Steel cabinet doors hang on hidden pins inside their own folded edges. This part carries one pin from the frame. Sizes are from the pin's upright axis.

- The frame's face is 13 behind the axis. It is 2 mm sheet with a 5 mm backing plate; both can be slotted to suit. Its flat ends 23 toward the door's middle.
- The pin has a spigot 4.9 in diameter and 5 long.
- With the door shut, its skin is 5.5 in front of the axis. Its edge flange is 5.5 to 7 to the side, away from the door's middle, and ends 10 behind the axis.
- A foam gasket on the skin starts 20 toward the door's middle and reaches 2.5 behind the axis.
- The door turns 105° and must not touch this part.
- Load: 120 N downward on one pin.
- 1,200 a year.

The door's edge flange sweeps round the pin and ends up between pin and frame. The leaf must leave that space empty, so it is a hook: rooted toward the door's middle, with an arm reaching back to the pin.

All of this lies in one plane, so I laser cut it from 5 mm S235 and weld it in. The arm's rear edge is 1.75 mm behind the axis, which lets the flange pass until 110°. The eye has a 5 mm radius and clears skin and flange by 0.5 mm. Beside the gasket the outer flank stops 19.5 mm from the axis, 0.5 mm short of the foam.

A tab 8 mm wide and 7 mm long passes the frame and its backing plate and ends flush for a plug weld.

The weakest place is the 6 mm neck between arm and root. The load twists it by 120 × 16.5 = 1,980 N mm, about 60 MPa in shear, which S235 carries.

The part in OpenSCAD (millimetres):

```openscad
// Hinge leaf.

$fn = 96;

SHEET = 2;  // shell and plates
THIN = 1.5;  // doors
DOOR_Y = -20;
DOOR_DEPTH = 17;
HINGE_INSET = 7;
DOOR_SWING = 105;
LEAF_T = 5;
PIN_SPIGOT = 5;
HINGE_Y = DOOR_Y + HINGE_INSET;
LEAF_TAB = 14.5;  // from the pin to the tab that roots the leaf in the frame
TAB_W = 8;

eye = 5;
frame = -HINGE_Y;
swing = DOOR_SWING + 5;
tab = SHEET + LEAF_T;
arm = (HINGE_INSET - THIN) * sin(swing) + (DOOR_DEPTH - HINGE_INSET) * cos(swing);

module leaf_profile() {
    difference() {
        union() {
            polygon([
                [0, -eye], [0, arm], [-13.5, arm], [-9.5, frame],
                [-22, frame], [-19.5, 3], [-19.5, -1], [-15.5, -eye]
            ]);
            circle(r = eye);
            translate([-LEAF_TAB, frame + tab / 2])
                square([TAB_W, tab], center = true);
        }
        circle(d = PIN_SPIGOT);
    }
}

linear_extrude(height = LEAF_T, center = true)
    leaf_profile();
```
